- Joins a robot's base drive to the turret that it turns. Datum: the drive's output face, axis upright.
- Below: output face 55 mm across, with a 22 mm recess 3 mm deep, eight M4 threads and a 4 mm dowel on a 46 mm circle. Wires leave through a 17 mm bore.
- Above: the turret's underside, 5.5 mm up, with a 92 mm pilot bore 3.5 mm deep, eight M4 threads and a 4 mm pin on a 104 mm circle. Seen from above, this pin lies 90° anticlockwise from the drive's dowel; each is midway between two screws.
- The turret's screws can be reached only from below.
- A rubber wiper for a 114 mm shaft runs on the rim. The fixed ring beneath lies 1 mm under the output face.
- Load: 150 N m of twist or tilt in an emergency stop, at up to 240°/s.
- Dust and splashes; 300 needed yearly.

Every face is round and must run true, so I turn it from 6061-T6 and drill it. The wiper would wear bare aluminium, so the part is hard anodised. A 0.04 mm coat grows half outward, which adds 0.04 mm to a diameter and takes as much from a slot's width: all the play of the pilots, and more than that of the pins. The program's sizes therefore hold after anodising.

The disc is 114 mm across for the wiper and 5.5 mm thick. A raised pilot, 91.96 mm across and 3 mm high, centres the turret. A spigot of 21.96 mm enters the output's recess.

Screws from above hold it to the drive, with 5.5 mm under their heads. At about 6 kN each and a friction of 0.15, eight M4 screws on the 46 mm circle hold 8 × 6,000 × 0.15 × 0.023 = 166 N m, just over the 150 N m.

The turret's screws come from below. Their heads are sunk 2.3 mm, so they pass the fixed ring. Both pins sit in slots, which set the angle and leave the centring to the pilots.

CAD program (build123d, mm):

```python
"""Turntable."""

from dataclasses import dataclass, replace
from build123d import *

BASE_PIN = (4, 10, 6)
J1_HEIGHT = 144  # output face of J1
TURNTABLE_D = 114
TURNTABLE_PILOT = 92
TURRET_SCREWS = 104
TURRET_FOOT = 149.5
SIDE_GAP = 1.5  # between a housing and its cheeks
BOARD = 1.6
SLEEVE_WALL = 0.3  # of the braid round the harness in a joint
SLIP = 0.04
BEARING_FIT = 0.01
PIN_FIT, PIN_SLOT = 0.02, 0.6  # a pin clocks in a radial slot this much wider and longer, so that it does not fight the pilot
FRICTION_SHIM = 0.13
GAP_SHIM = 0.5
PITCH = {2: 0.4, 2.5: 0.45, 3: 0.5, 4: 0.7, 5: 0.8, 8: 0.5, 20: 1}  # 8 and 20: the connectors' fine threads
CLEAR = {2: 2.4, 2.5: 2.9, 3: 3.4, 4: 4.5, 5: 5.5, 8: 9}
CAP_HEAD = {2: 3.8, 2.5: 4.5, 3: 5.5, 4: 7, 8: 13}  # ISO 4762, as high as the thread is wide
BUTTON_HEAD = {2.5: (4.7, 1.4), 3: (5.7, 1.65), 4: (7.6, 2.2)}  # ISO 7380
DRILL_POINT = 0.182  # height of a 140 degree point, times the diameter


@dataclass
class Actuator:
    """One size of joint drive."""

    name: str
    d: float
    bore: float
    tube_d: float
    nose: float  # the output stands this far before the front cap
    output_d: float
    recess_d: float
    seal: tuple  # outside, width
    cross: tuple  # crossed roller bearing: bore, outside, width
    lip: float  # how far the front cap reaches over it
    clamp: float  # from it to the flexspline
    pitch_d: float  # of the reducer's teeth
    spline: tuple  # circular spline: outside, width
    cup: tuple  # flexspline: length up to its teeth, boss diameter, boss thickness
    v_ring: tuple  # section, fitted width
    rim: float  # of the mid plate
    ball: tuple  # rotor bearings: bore, outside, width
    tail_ball: tuple  # the cable tube's rear bearing, likewise
    hub_d: float  # of the hub that carries brake disc and encoder ring
    motor: tuple  # stator's outside, air gap's diameter, stack, end windings
    case_d: float
    brake: tuple  # diameter, length, its disc's diameter
    brake_ohms: float
    lead: tuple  # the way of the motor's leads, outside the brake's coil and disc room: radius, hole
    board: tuple  # diameter, hole, radius and size of the holes for the motor's leads
    inlet_angle: float  # where the harness passes the board's rim
    posts: tuple  # thread, circle, length
    outlet: tuple  # of the outgoing harness: its bend out of the tube, radius and span of its tie, radius of its solder pads
    sleeve: tuple  # round that harness: its inside where it lies flat
    plug: tuple  # in the output: how far it stands out; length, width and height of its spout; amperes
    pin: tuple  # through housing, front cap and gear case: diameter, length, angle
    dowel: tuple  # diameter, length, depth; it is weakly glued, and stands out of a fork's cheek so that it can be pulled
    output_screws: tuple  # these five: thread, length, circle, number
    cup_screws: tuple
    bolts: tuple
    case_screws: tuple
    mount_screws: tuple

    def __post_init__(self):
        self.z_cross = self.nose + self.seal[1] + (1.5 if self.d > 60 else 1)
        self.z_cap = self.z_cross + self.lip
        self.z_clamp = self.z_cross + self.cross[2]
        self.z_hub = self.z_clamp - 2 - FRICTION_SHIM
        self.z_cup = self.z_clamp + self.clamp
        self.z_spline = self.z_cup + self.cup[0]
        self.z_wave = self.z_spline + 0.3
        self.z_plate = self.z_spline + self.spline[1]
        self.z_front = self.z_plate + 2
        self.z_case = self.z_plate + self.rim
        self.z_stack = self.z_front + self.ball[2] + 1
        self.z_stack_end = self.z_stack + self.motor[2]
        self.z_rear = self.z_stack_end + 1.5
        self.z_wall = self.z_stack_end + self.motor[3] + 1
        self.z_back = self.z_rear + self.ball[2] + 2
        self.z_post = self.z_back + 2
        self.z_board = self.z_post + self.posts[2]
        self.z_tail = self.z_board - 4.5
        self.z_ball = self.z_tail - self.tail_ball[2]
        self.z_end = self.z_ball - 1.1 - GAP_SHIM
        self.z_seat = self.z_back + 1  # where the hub begins
        self.z_flats = self.z_post + 2.5
        self.z_outlet = self.z_board + BOARD + SLEEVE_WALL + self.sleeve[1] / 2
        self.z_bolt = self.z_case - 0.8 - self.bolts[1]
        self.shoulder_d = self.cross[0] + 6
        self.gear_room = round(self.pitch_d + 2, 1)  # round the flexspline's teeth, on both sides of the circular spline
        self.shaft_bore = self.tube_d + 1
        self.nose_d = self.ball[0] - 1  # of the rotor shaft, under the wave generator
        self.flats = self.hub_d - 2  # of the hub, under the brake disc
        self.hub_pin = 2, round((self.hub_d - self.shaft_bore) / 2 - 0.5)  # it drives the hub from a slot in the shaft's end
        self.rotor_bore = self.ball[0] + 2
        self.wall = self.nose - SIDE_GAP  # of the housing that it is screwed to
        self.track_d = self.board[1] + 2  # the encoders' rings lie outside this circle
        self.head_r = self.track_d / 2 + 4.5


LARGE = Actuator(
    "Large", d=90, bore=17, tube_d=20, nose=6, output_d=55, recess_d=22, seal=(62, 4), cross=(40, 65, 10), lip=4, clamp=3,
    pitch_d=63.5, spline=(85, 10), cup=(21, 40, 4.5), v_ring=(4, 6), rim=7, ball=(25, 37, 7), tail_ball=(20, 27, 4), hub_d=30,
    motor=(70, 51, 14, 4), case_d=73, brake=(62, 10, 46), brake_ohms=65, lead=(30.5, 4), board=(72, 17, 29, 1.45), inlet_angle=-55, posts=(3, 56, 15),
    outlet=(8.5, 13, 11, 20), sleeve=(7.8, 2.9),
    plug=(13.5, 14, 9, 4.6, 30), pin=(4, 18, 11.25), dowel=(4, 16, 6), output_screws=(4, 12, 46, 8), cup_screws=(4, 16, 30, 8), bolts=(4, 50, 75, 8),
    case_screws=(2.5, 8, 80, 4), mount_screws=(4, 10, 81, 8))
SMALL = Actuator(
    "Small", d=52, bore=10, tube_d=12, nose=5, output_d=30, recess_d=15, seal=(37, 3), cross=(25, 41, 8), lip=3, clamp=2,
    pitch_d=35.56, spline=(50, 6), cup=(14, 23, 3.5), v_ring=(3, 4.5), rim=4, ball=(17, 23, 4), tail_ball=(12, 18, 4), hub_d=22,
    motor=(40, 28, 13, 3), case_d=43, brake=(43, 13, 30), brake_ohms=240, lead=(18.5, 3), board=(44, 10, 18, 0.85), inlet_angle=0, posts=(2, 38.5, 18),
    outlet=(7, 10.5, 8.5, 16), sleeve=(5.2, 2.4),
    plug=(6.5, 7, 5.6, 2.6, 7), pin=(2, 14, 0), dowel=(3, 10, 4), output_screws=(3, 8, 23, 6), cup_screws=(2.5, 12, 17.5, 6), bolts=(2, 35, 46, 8),
    case_screws=(2, 5, 47.2, 4), mount_screws=(2.5, 8, 46.5, 4))
RECESS_DEPTH = 3


@dataclass
class Fork:
    """A forked link: x runs from the joint toward the bridge, z along the joint."""

    name: str
    drive: Actuator
    r: float
    length: float
    half: float  # half its height at the far end
    gap: float  # middle to the inside of a cheek
    cheek: float
    corner: float  # where the cheeks turn into the bridge
    edge: float
    bridge: tuple  # its inside: where it lies in the middle, and at the edges
    cap: tuple  # radius, length, half its height at the far end, corner radius
    ribs: tuple  # radii of the ribbed ring
    floor: float  # under the drive cheek's cap
    idler: tuple  # bearing: bore, outside, width
    stub: tuple  # length, screw thread, screw length, circle, pilot
    cover_d: float
    cover_step: float  # degrees between the cover's screws
    feed: float  # the side from which the harness comes

    def __post_init__(self):
        self.outside = self.gap + self.cheek
        self.grip = self.floor - 0.5
        self.side = self.gap - SIDE_GAP  # half the width of the housing between the cheeks
        self.cover_face = self.gap - 0.6
        self.z_idler = self.gap + 1.5
        self.idler_seat = self.idler[1] - BEARING_FIT * (2 if self.idler[1] > 30 else 1)
        self.z_back = self.gap + self.side  # of the housing, from the actuator's output face
        self.z_rebate = self.z_back - SKIRT_LENGTH
        self.seat = Pos(0, 0, self.gap) * Rot(180, 0, 0)  # of the actuator
        self.case = self.seat * Rot(0, 0, self.feed - self.drive.inlet_angle)


SKIRT_LENGTH = 8.5
SHOULDER = Fork("Shoulder", LARGE, r=48.5, length=89, half=41, gap=61, cheek=16, corner=35, edge=6, bridge=(53, 68), cap=(37, 52, 32.5, 8),
                ribs=(23, 34), floor=6, idler=(25, 37, 7), stub=(11, 3, 16, 17, 10), cover_d=93, cover_step=45, feed=90)
WRIST = Fork("Wrist", SMALL, r=37.5, length=62, half=32.5, gap=50, cheek=14, corner=21, edge=5.5, bridge=(41, 43), cap=(28.5, 36, 25, 6),
             ribs=(17, 25), floor=4, idler=(17, 26, 5), stub=(9, 2.5, 14, 11, 5), cover_d=71, cover_step=72, feed=180)
FLIP = Rot(180, 0, 0)
BASE_DRIVE = Pos(0, 0, J1_HEIGHT) * FLIP * Rot(0, 0, -90)  # J1 in the base; its x points to the back


@dataclass
class Holes:
    """Like holes. Each place lies on the face, its z pointing out of the metal; a tapped hole's d is its thread."""

    places: list
    d: float
    depth: float
    kind: str = "drilled"  # or tapped, reamed
    blind: bool = False
    counterbore: tuple = None  # diameter, depth
    countersink: float = 0
    long: float = 0  # a milled slot is this much longer than wide, along the place's x

    @property
    def drill(self):
        if self.kind == "reamed":
            return round(self.d - (0.1 if self.d < 3 else 0.2), 1)
        return round(self.d - (self.kind == "tapped" and PITCH[self.d]), 2)

    @property
    def drill_depth(self):
        return self.depth + self.blind * {"drilled": 0, "tapped": 2 * PITCH.get(self.d, 0), "reamed": 0.7}[self.kind]

    @property
    def seats(self):
        """Where the screws' heads bear."""
        return [place * Pos(0, 0, -self.counterbore[1] if self.counterbore else 0) for place in self.places]

    def at(self, frame):
        return replace(self, places=[frame * place for place in self.places])


def ring(circle, number, z, start=0, down=False):
    """Places on a bolt circle."""
    return [Rot(0, 0, start + k * 360 / number) * Pos(circle / 2, 0, z) * Rot(180 * down, 0, 0) for k in range(number)]


def pin_slot(places, d, depth, blind=False, long=PIN_SLOT):
    return Holes(places, d + PIN_FIT, depth, blind=blind, long=long)


def outline(*corners):
    """Half the section of a round piece, from corners (diameter, z) or (diameter, z, chamfer)."""
    with BuildSketch(Plane.XZ) as section:
        with BuildLine():
            Polyline(*[(d / 2, z) for d, z, *_ in corners], close=True)
        make_face()
        for d, z, *edge in corners:
            if any(edge):
                chamfer(section.vertices().sort_by_distance((d / 2, z, 0))[0], edge[0])
    return section.sketch


def turned(*corners):
    with BuildPart() as piece:
        revolve(outline(*corners), Axis.Z)
    return piece.part


def hole_shape(h):
    side = [(h.d, 0.5), (h.d, -h.depth)]
    if h.counterbore:
        side[:1] = [(h.counterbore[0], 0.5), (h.counterbore[0], -h.counterbore[1]), (h.d, -h.counterbore[1])]
    if h.countersink:
        side[:1] = [(h.countersink, 0.5), (h.countersink, 0), (h.d, (h.d - h.countersink) / 2)]
    if h.drill_depth > h.depth:
        side += [(h.drill, -h.depth), (h.drill, -h.drill_depth)]
    return turned((0, 0.5), *side, (0, -h.drill_depth - h.blind * DRILL_POINT * h.drill))


def slot_shape(h):
    with BuildPart() as slot:
        with BuildSketch(Plane.XY.offset(0.5)):
            SlotCenterToCenter(h.long, h.d)
        extrude(amount=-h.depth - 0.5)
    return slot.part


def drill(*patterns):
    """Cuts hole patterns from the part that is being built."""
    for h in patterns:
        tool = slot_shape(h) if h.long else hole_shape(h)
        with Locations(*h.places):
            add(tool, mode=Mode.SUBTRACT)


def output_places(a, z, down):
    """The screws and the dowel by which a link sits on an output; the harness passes between two screws."""
    _, _, circle, number = a.output_screws
    return ring(circle, number, z, 180 / number, down), ring(circle, 1, z, 180, down)


def output_grip(a):
    return (WRIST if a is SMALL else SHOULDER).grip


def link_holes(a, thick):
    """The holes of a link that is this thick on an output, in the actuator's frame."""
    thread = a.output_screws[0]
    screws, dowel = output_places(a, -thick, True)
    sink = thick - output_grip(a)
    return [Holes(screws, CLEAR[thread], thick, counterbore=(CAP_HEAD[thread] + 0.5, sink) if sink else None), pin_slot(dowel, a.dowel[0], thick)]


def turntable_holes():
    _, high = BUTTON_HEAD[4]
    return [*(h.at(BASE_DRIVE) for h in link_holes(LARGE, TURRET_FOOT + 3 - J1_HEIGHT)),
            Holes(ring(TURRET_SCREWS, 8, J1_HEIGHT, 22.5, True), CLEAR[4], TURRET_FOOT - J1_HEIGHT, counterbore=(8, high + 0.1)),
            pin_slot(ring(TURRET_SCREWS, 1, TURRET_FOOT), BASE_PIN[0], TURRET_FOOT - J1_HEIGHT)]


def turntable_outline():
    spigot, pilot, bottom, top = LARGE.recess_d - SLIP, TURNTABLE_PILOT - SLIP, J1_HEIGHT - RECESS_DEPTH + 0.5, TURRET_FOOT + 3
    return [(LARGE.bore, bottom), (spigot, bottom, 0.3), (spigot, J1_HEIGHT), (TURNTABLE_D, J1_HEIGHT, 0.3), (TURNTABLE_D, TURRET_FOOT, 0.3),
            (pilot, TURRET_FOOT), (pilot, top, 0.5), (LARGE.bore, top, 3)]


with BuildPart() as table:
    revolve(outline(*turntable_outline()), Axis.Z)
    drill(*turntable_holes())

result = table.part
```
